Each end of the rover's chassis closes in a flat steel plate with a lightening window, and soil gets in there. We need a cover for it.

Heights are from the ground, widths from the centreline.
- The end plate is 136 mm wide and its top edge is at 289.5.
- The window runs to 46 each side, from 214 to 258 high.
- Four M4 threads in the plate: 57 each side, at 248 and 278 high.
- A round bumper tube crosses just in front of the plate, below the cover. Its top is at 206, and it must stay clear.

The cover carries no load beyond thrown soil and small stones. It lives in dust, and comes off for cleaning. Six a year.

The cover only has to bridge a window 92 mm wide, so a flat plate is enough. I cut it by laser from 2.5 mm 5052-H32 aluminium: no bends, no tooling for six a year, and no paint needed in dry dust.

It is 136 mm wide, flush with the end plate, and runs from 208 to 286 high. That leaves 2 mm above the bumper tube and 3.5 mm below the plate's top edge. The outer corners are rounded.

Four 4.5 mm holes match the M4 threads. All lie above or beside the window, where the steel backs the sheet.

The lower edge has two round notches of 10 mm radius, which run into a larger rounded bite at each corner. Between them the edge is straight. A third notch in the middle would rise to 216 and bare a slit 2 mm high and 12 mm wide at the window's lower edge, and soil would get in there. The straight edge at 208 laps the steel below the window by 6 mm. The notches and the corner bites lie outside the window and open nothing.

CAD program (CadQuery, mm):

```python
"""Chin plate, drawn lying flat: X is measured from the centreline, Y is the height from the ground, and Z points away from the end plate."""

import cadquery as cq

CLEAR = {3: 3.4, 4: 4.5, 5: 5.5, 6: 6.6, 8: 9, 10: 10.3}

TRAY_T = 2.5
CHIN_SCREWS = [(x, z) for x in (-57, 57) for z in (248, 278)]

plate = (
    cq.Workplane("XY", origin=(0, 208, 0))
    .box(136, 286 - 208, TRAY_T, centered=(True, False, False))
    .edges("|Z")
    .fillet(6)
)

# none in the middle, where it would open the window
scallops = cq.Workplane("XY").pushPoints([(x, 206) for x in (-53, 53)]).circle(10).extrude(TRAY_T)
slots = cq.Workplane("XY").pushPoints([(-70, 208), (70, 208)]).slot2D(60, 32, 90).extrude(TRAY_T)
screws = cq.Workplane("XY").pushPoints(CHIN_SCREWS).circle(CLEAR[4] / 2).extrude(TRAY_T)

result = plate.cut(scallops).cut(slots).cut(screws)
```
